A waterjet rescue boat draws water through its bottom to a pump on the transom. This part leads 11 L/s there and carries the front end of the pump's shaft. Distances run forward from the transom's outer face, heights from the keel, in mm.

- Hull bottom: inner face at height 3, window 60 x 186 centred 126 forward. Screws M3 at 42, 98, 154 and 210 forward, 37.5 each side.
- A grate fills the window, held by M3 screws 20 each side, at 46 and 213.
- Transom: inner face at 6. The pump's 57.4 spigot reaches 14 forward; its bore is 50.6; four M5 screws on a 75 circle.
- Shaft: height 45, 12 thick.
- Bearing unit: seats 160 forward, spigot 21.4 x 19, four M3 screws on a 35 circle. It pushes forward with 300 N, and down with 0.7 kN in a fall.
- Girders stand 45 each side.
- Sea water inside, a dry hull outside. 200 a year.

The passage starts as a flat mouth up to 55 mm wide in the bottom and ends as a 50.6 mm circle at height 45. Its roof climbs at no more than about 28°, so the water can follow it. No core would draw out of that curve, so the duct is printed in PA12 powder, which also takes flanges, bosses and shaft tunnel in one piece. Epoxy paint, which isn't drawn, shuts the pores.

Walls are 2.5 mm. A sole 85 mm wide fits between the girders and spreads the screws' load on the thin hull. All screws go into metal inserts in thick bosses.

The seats for pump and bearing unit are 58 and 22 mm, about 0.6 mm over their spigots. Printed bores don't align a shaft; the gap takes epoxy while a mandrel holds both in line.

A 5 mm web and a rib under the shaft carry the bearing unit. Beside the mouth the web has two legs of about 3.5 x 5 mm: 700 N / 35 mm² = 20 MPa. Their corners need a look after the drop test.

CAD program (CadQuery, mm):

```python
"""Intake duct. Its origin lies on the keel at the transom's outer face; y runs aft, so places forward of the transom are negative."""

import math
import cadquery as cq

SKIN = 3  # wall of hull and deck


def row_at(rows, share):
    """The row at a share of the way through a table, on curves that pass through its rows and never overshoot them."""
    steps = [math.hypot(b[0] - a[0], max(abs(v - u) for u, v in zip(a[1:], b[1:]))) for a, b in zip(rows, rows[1:])]
    rates = [[(v - u) / h for u, v in zip(a, b)] for a, b, h in zip(rows, rows[1:], steps)]
    slopes = [rates[0], *([2 * p * q / (p + q) if p * q > 0 else 0 for p, q in zip(a, b)] for a, b in zip(rates, rates[1:])), rates[-1]]
    s, k = share * sum(steps), 0
    while k < len(steps) - 1 and s > steps[k]:
        s, k = s - steps[k], k + 1
    t, h = s / steps[k], steps[k]
    return [(1 + 2 * t) * (1 - t) ** 2 * a + t * (1 - t) ** 2 * h * p + t * t * (3 - 2 * t) * b + t * t * (t - 1) * h * q for a, b, p, q in zip(rows[k], rows[k + 1], slopes[k], slopes[k + 1])]


SIDES = {1: "port", -1: "starboard"}
SHAFT_Z = 45
GLUE = 0.1
PUMP_PCD, PUMP_SPIGOT = 75, 58
PUMP_SCREWS = [(PUMP_PCD / 2 * math.cos(a), PUMP_PCD / 2 * math.sin(a)) for a in (math.radians(45 + 90 * k) for k in range(4))]
TRANSOM = 2 * SKIN  # with its doubler
GRATE_Y = -126
INTAKE_SCREWS = [(hand * 37.5, GRATE_Y + 56 * (k - 1.5)) for hand in SIDES for k in range(4)]

DUCT_WALL = 2.5
SPAN_D = 12
DUCT_ROWS = ((-207, 27.5, -24, 2, 500), (-180, 27.5, -24, 9.5, 460), (-160, 27.5, -23, 17, 420), (-130, 27.5, -21, 32, 370), (-100, 27.5, -15, 47.5, 320), (-80, 27.2, -6, 56.5, 280), (-62, 26.8, 4, 63, 250),
             (-42, 26, 13.5, 68, 220), (-24, 25.4, 19, 70, 203), (-13, 25.3, 19.7, 70.3, 200))
SOLE_W, SOLE_FROM, SOLE_T, DUCT_FLANGE_T, DUCT_LAND, SPIGOT_L = 85, -224, 3, 14, 4, 14
GRATE_SCREWS = [(hand * 20, GRATE_Y + y) for hand in SIDES for y in (-87, 80)]
NOSE_Y = -160
CARRIER_PCD = 35
CARRIER_SPIGOT = 22
CARRIER_REACH = 19
CARRIER_SCREWS = [(x * CARRIER_PCD / PUMP_PCD, z * CARRIER_PCD / PUMP_PCD) for x, z in PUMP_SCREWS]


def axial(y):
    """In the duct: a workplane on the shaft's axis, y behind the transom, whose z points aft and whose y points up."""
    return cq.Workplane(cq.Plane((0, y, SHAFT_Z), (-1, 0, 0), (0, 1, 0)))


def cone(y, fore, rear, length):
    """A cone on the shaft's axis that runs aft from y, with its radii fore and rear."""
    return cq.Solid.makeCone(fore, rear, length, cq.Vector(0, y, SHAFT_Z), cq.Vector(0, 1, 0))


def passage(out):
    wires, points = [], 20
    for k in range(19):
        y, half, floor, roof, full = row_at(DUCT_ROWS, k / 18)
        ring = []
        for i in range(points):
            side, up = math.sin(2 * math.pi * i / points), -math.cos(2 * math.pi * i / points)
            swell = (abs(side) ** (full / 100) + abs(up) ** (full / 100)) ** (-100 / full)
            ring.append(cq.Vector(side * swell * (half + out), y, (roof + floor) / 2 + up * swell * ((roof - floor) / 2 + 1.1 * out)))
        wires.append(cq.Wire.assembleEdges([cq.Edge.makeSpline(ring, periodic=True, parameters=list(range(points + 1)))]))
    return cq.Solid.makeLoft(wires)


def lobed(ring, lobe, pcd):
    """A flange: a ring with a lobe round each screw."""
    return cq.Sketch().circle(ring / 2).slot(pcd, lobe, angle=45).slot(pcd, lobe, angle=135).clean()


sole = cq.Workplane("XY", origin=(0, SOLE_FROM, SKIN)).box(SOLE_W, -SOLE_FROM - TRANSOM, SOLE_T, centered=(True, False, False))
screws = cq.Workplane("XY", origin=(0, 0, SKIN)).pushPoints(INTAKE_SCREWS + GRATE_SCREWS)
rib = cq.Workplane("YZ").polyline([(NOSE_Y, 15), (NOSE_Y + 60, SHAFT_Z), (NOSE_Y, SHAFT_Z)]).close().extrude(3, both=True)

foot, head = DUCT_ROWS[0][1] + DUCT_WALL + 1, CARRIER_SPIGOT / 2 + 3
web = (  # the web that carries the bearing unit
    cq.Workplane("XZ", origin=(0, NOSE_Y, 0))
    .polyline([(-foot, SKIN), (foot, SKIN), (foot, 15), (head, SHAFT_Z), (-head, SHAFT_Z), (-foot, 15)])
    .close()
    .extrude(-5)
)

duct = (
    cq.Workplane(obj=passage(DUCT_WALL))
    .union(sole)
    .union(screws.circle(4.5).extrude(9))
    .union(axial(-TRANSOM).circle(PUMP_SPIGOT / 2 + DUCT_LAND).extrude(-3))
    .union(axial(-TRANSOM).placeSketch(lobed(PUMP_SPIGOT + 2 * DUCT_WALL, 11, PUMP_PCD)).extrude(-DUCT_FLANGE_T))
    .union(axial(NOSE_Y).placeSketch(lobed(CARRIER_SPIGOT + 8, 8.5, CARRIER_PCD)).extrude(9.5))
    .union(cone(NOSE_Y, CARRIER_SPIGOT / 2 + 4, CARRIER_SPIGOT / 2 + DUCT_WALL, CARRIER_REACH + 4))
    .union(axial(NOSE_Y).circle(SPAN_D / 2 + 1 + DUCT_WALL).extrude(80))  # the shaft tunnel
    .union(rib)
    .union(web)
)

duct = (
    duct.cut(cq.Workplane("XY", origin=(0, 0, SKIN - 60)).box(200, 600, 60, centered=(True, True, False)))
    .cut(passage(0))
    .cut(axial(-TRANSOM).circle(PUMP_SPIGOT / 2).extrude(-(SPIGOT_L - TRANSOM + GLUE)))
    .cut(cone(-TRANSOM - 1.2, PUMP_SPIGOT / 2, PUMP_SPIGOT / 2 + 0.6, 1.2))
    .cut(axial(-TRANSOM).pushPoints(PUMP_SCREWS).circle(3).extrude(-(DUCT_FLANGE_T - 2)))
    .cut(axial(NOSE_Y).circle(CARRIER_SPIGOT / 2).extrude(CARRIER_REACH + 1))
    .cut(cone(NOSE_Y, CARRIER_SPIGOT / 2 + 0.6, CARRIER_SPIGOT / 2, 1.2))
    .cut(axial(NOSE_Y).circle(SPAN_D / 2 + 1).extrude(90))
    .cut(axial(NOSE_Y).pushPoints(CARRIER_SCREWS).circle(2).extrude(7.5))
    .cut(screws.circle(2).extrude(7))
)

result = duct
```
